This shaft carries one grinding tool and its gear. Heights are above the floor.

- Two opposed taper roller bearings, bore 35, inner rings 17 wide: the lower one's ring ends at 106, the upper one's starts at 141.
- The gear, bore 40, sits from 111 to 141 on a 12 x 8 x 28 key.
- A seal for a 35 shaft runs from 73 to 80, in slurry.
- The tool flange, bore 30, reaches from 45 to 71, on an 8 x 7 x 20 key. An M12 bolt pulls it up from below.
- A fixed disc lies above the shaft, at 162.75.

Torque is 25 N m, with peaks of 37. A snagged shoe can add 400 N sideways at the floor. Top speed is 1,300 rpm. The lower bearing's inner ring has to pass over the seal's track when it is fitted. Each machine has three, so 360 a year.

The bearings and the seal set the diameters here, since the loads are small: 400 N at the floor gives 28 N m near the top of the 30 mm nose, about 13 MPa with the keyseat cut.

I turn it from heat-treated 42CrMo4 bar, 110 mm long. A 46 mm collar between 106 and 111 locates the bearings and the gear. The lower bearing butts against it from below and the gear from above. The gear's seat stops 0.2 mm short of the gear's end, so the upper bearing presses on the gear and clamps it to the collar.

The seal's track is 34.9 mm, 0.1 under the bearing's bore, so the lower ring slides over it without scratching. It is induction-hardened, because grit under the lip would soon groove soft steel. The track and all the seats are ground. Two closed keyseats hold the keys, and the nose has an M12 thread 28 mm deep.

CAD program (CadQuery, mm):

```python
"""Spindle."""

import math
import cadquery as cq

PITCH = {3: 0.5, 4: 0.7, 5: 0.8, 6: 1, 8: 1.25, 10: 1.5, 12: 1.75, 16: 2, 20: 2.5}
CORE = {3: 2.5, 4: 3.3, 5: 4.2, 6: 5, 8: 6.8, 10: 8.5, 12: 10.2, 16: 14}
KEYS = {8: (7, 4, 3.3), 10: (8, 5, 3.3), 12: (8, 5, 3.3), 14: (9, 5.5, 3.8)}  # DIN 6885 by width: height, depth in the shaft, depth in the hub
SLIP = 0.02
PILOT = 0.04
LIGHT_GRIP = 0.02
RING_TOP = 45
FLANGE_HUB_TOP = 71
GEAR_Z = 111
CONE_Z = 141
PLANET_BORE = 40
PLANET_KEY = 12
PLANET_KEY_LENGTH = 28
TAPER_BORE = 35
TAPER_B = 17
COLLAR_Z, NOSE_D, NOSE_KEY, SHORT_KEY = 106, 30, 8, 20
NOSE_Z = RING_TOP + 3
NOSE_THREAD = 28
JOURNAL_R = (TAPER_BORE + LIGHT_GRIP) / 2
TRACK_D, TRACK_TOP = TAPER_BORE - 0.1, 85  # the seal runs on a hardened track, over which the cone slides free
SPINDLE = [(0, NOSE_Z), ((NOSE_D - PILOT) / 2, NOSE_Z, 1), ((NOSE_D - PILOT) / 2, FLANGE_HUB_TOP), (TRACK_D / 2, FLANGE_HUB_TOP, 0.8), (TRACK_D / 2, TRACK_TOP), (JOURNAL_R, TRACK_TOP + 1), (JOURNAL_R, COLLAR_Z),
           (23, COLLAR_Z, 0.5), (23, GEAR_Z, 0.5), ((PLANET_BORE - SLIP) / 2, GEAR_Z), ((PLANET_BORE - SLIP) / 2, CONE_Z - 0.2, 0.8), (JOURNAL_R, CONE_Z - 0.2), (JOURNAL_R, CONE_Z + TAPER_B, 1), (0, CONE_Z + TAPER_B)]


def chamfered(points):
    """The corners (r, z) of a turned section; a third number is a corner's chamfer."""
    spots, out = [cq.Vector(p[0], p[1]) for p in points], []
    for k, here in enumerate(spots):
        ends = [here + (spots[(k + step) % len(spots)] - here).normalized() * points[k][2] for step in (-1, 1)] if len(points[k]) > 2 else [here]
        out += [(round(p.x, 4), round(p.y, 4)) for p in ends]
    return out


def turned(points):
    return cq.Workplane("XZ").polyline(chamfered(points)).close().revolve(360, (0, 0, 0), (0, 1, 0))


def drill_depth(d, depth):
    return depth + math.ceil(3 * PITCH[d])


def blind_thread(d, depth, z):
    """A tapped hole running up from the face at z, with the core hole and its point."""
    deep, r = drill_depth(d, depth), CORE[d] / 2
    shape = [(0, 0), (d / 2, 0), (d / 2, depth), (r, depth), (r, deep), (0, deep + r * math.tan(math.radians(20)))]
    return turned([(x, z + h) for x, h in shape])


def key_floor(shaft_d, width):
    return shaft_d / 2 - KEYS[width][1]


def keyseat(shaft_d, width, length, z):
    return cq.Workplane("YZ").workplane(offset=key_floor(shaft_d, width)).center(0, z).slot2D(length, width, 90).extrude(shaft_d)


NOSE_KEY_Z = (NOSE_Z + FLANGE_HUB_TOP) / 2
PLANET_KEY_Z = (GEAR_Z + CONE_Z) / 2

result = (
    turned(SPINDLE)
    .cut(blind_thread(12, NOSE_THREAD, NOSE_Z))
    .cut(keyseat(NOSE_D, NOSE_KEY, SHORT_KEY, NOSE_KEY_Z))
    .cut(keyseat(PLANET_BORE, PLANET_KEY, PLANET_KEY_LENGTH, PLANET_KEY_Z))
)
```
